A nut is needed to hold the inner race of a crossed roller bearing on an aluminium gear housing in a robot's forearm and wrist joints. The race has a bore of 45 mm, is 50.5 mm across outside, and rests against a shoulder. From its free face the housing continues for 5.5 mm; the last 4.2 mm carry an external thread M43 × 0.75. The output housing turns round the nut with a bore of 52 mm, which reaches 6.5 mm past the race. The nut is tightened from the open end before that housing goes on. At worst the joint is tilted with 75 N m, and the nut must not work loose under reversing load. The yearly need is 9,000.

Tilting pulls on one side of the race, so I size the thread as if the worst pull acted all round: 4 × 75 / 0.047 = 6,400 N. Spread over half the thread's cylinder, 4.2 mm long, that is 23 MPa of shear, which the aluminium thread bears easily.

The nut is turned from C45. Steel on aluminium is less prone to seize than a like pair, and its edges survive the spanner. It is 49.6 across: it covers most of the race's face but stays off the moving outer race, and it clears the turning housing by 1.2 mm a side.

At 5.5 mm it ends flush with the housing. There is no room for a hexagon, so a slot 4 wide and 1.5 deep runs across its open face for a pin spanner. Thread lock secures it, as a lock washer would need more length. The turned edges have chamfers of 0.3.

The model, in FreeCAD:

```python
"""Small ring nut. The race's free face lies at z = -15.5, and the nut's open face, with the slot, at z = -21."""

import FreeCAD as App
import Part
from FreeCAD import Vector


def half_section(profile):
    points = [Vector(r, 0, z) for r, z in profile]
    return Part.Face(Part.makePolygon(points + points[:1]))


def ring_profile(r0, r1, z0, z1, edge):
    return [(r0 + edge, z0), (r1 - edge, z0), (r1, z0 + edge), (r1, z1 - edge),
            (r1 - edge, z1), (r0 + edge, z1), (r0, z1 - edge), (r0, z0 + edge)]


rim = 39
main = (22.5, 28, 5)
main_at = 13
shoulder_r = 24.5
thread_r = 21.5
nose_z = -21

NUT_SLOT = (4, 1.5)      # for the pin spanner: width, depth

ring_nut_profile = ring_profile(thread_r, shoulder_r + 0.3, nose_z, -main_at - main[2] / 2, 0.3)
nut = half_section(ring_nut_profile).revolve(Vector(0, 0, 0), Vector(0, 0, 1), 360)
slot = Part.makeBox(2 * rim, NUT_SLOT[0], NUT_SLOT[1], Vector(-rim, -NUT_SLOT[0] / 2, nose_z))

result = nut.cut(slot)
Part.show(result)
```
